In a small quadcopter the camera hangs close above the video transmitter chip. A hard landing can push it down, and it must not strike the chip. All positions are from the centre of the chip's top.

1. The chip's top is flat, 7 by 7 mm.
2. The camera's lower front edge runs straight across, 3.2 mm behind the centre and 3.6 mm up. Its underside falls to 3.1 mm up at 4.4 mm behind.
3. The lens tube passes 7.6 mm above the centre.
4. The part should reach the camera's edge, but be squeezed by less than 1 mm at rest.
5. It is placed by hand, up to 25 degrees off its proper angle, and may overhang the chip by 1 mm at most.
6. 10,000 a year, at the lowest cost.

A soft stop that weighs almost nothing and sticks by itself is a piece of self-adhesive foam, die cut from strip. One stroke makes it.

The height is 4 mm, just above the camera's lower edge. Where a corner points straight back under the camera, it is squeezed by 4.0 - 3.1 = 0.9 mm, within the limit. Over the pad's centre, the lens tube is 3.6 mm clear.

In plan it is 6.5 mm square, which covers most of the chip. The corners are rounded to 0.5 mm, so they reach 4.4 mm from the centre. The pad is set with a corner to the rear. Even 25 degrees off, it reaches 4.0 mm back, under the camera's edge, and it overhangs the chip by no more than 0.9 mm.

CAD program (FreeCAD, mm):

```python
"""Foam pad."""

import FreeCAD as App
import Part
from FreeCAD import Vector

FOAM = (6.5, 6.5, 4)
FOAM_ROUND = 0.5

pad = Part.makeBox(FOAM[0], FOAM[1], FOAM[2], Vector(-FOAM[0] / 2, -FOAM[1] / 2, 0))
upright = [e for e in pad.Edges if e.BoundBox.ZLength > FOAM[2] / 2]
pad = pad.makeFillet(FOAM_ROUND, upright)

result = pad
Part.show(result)
```
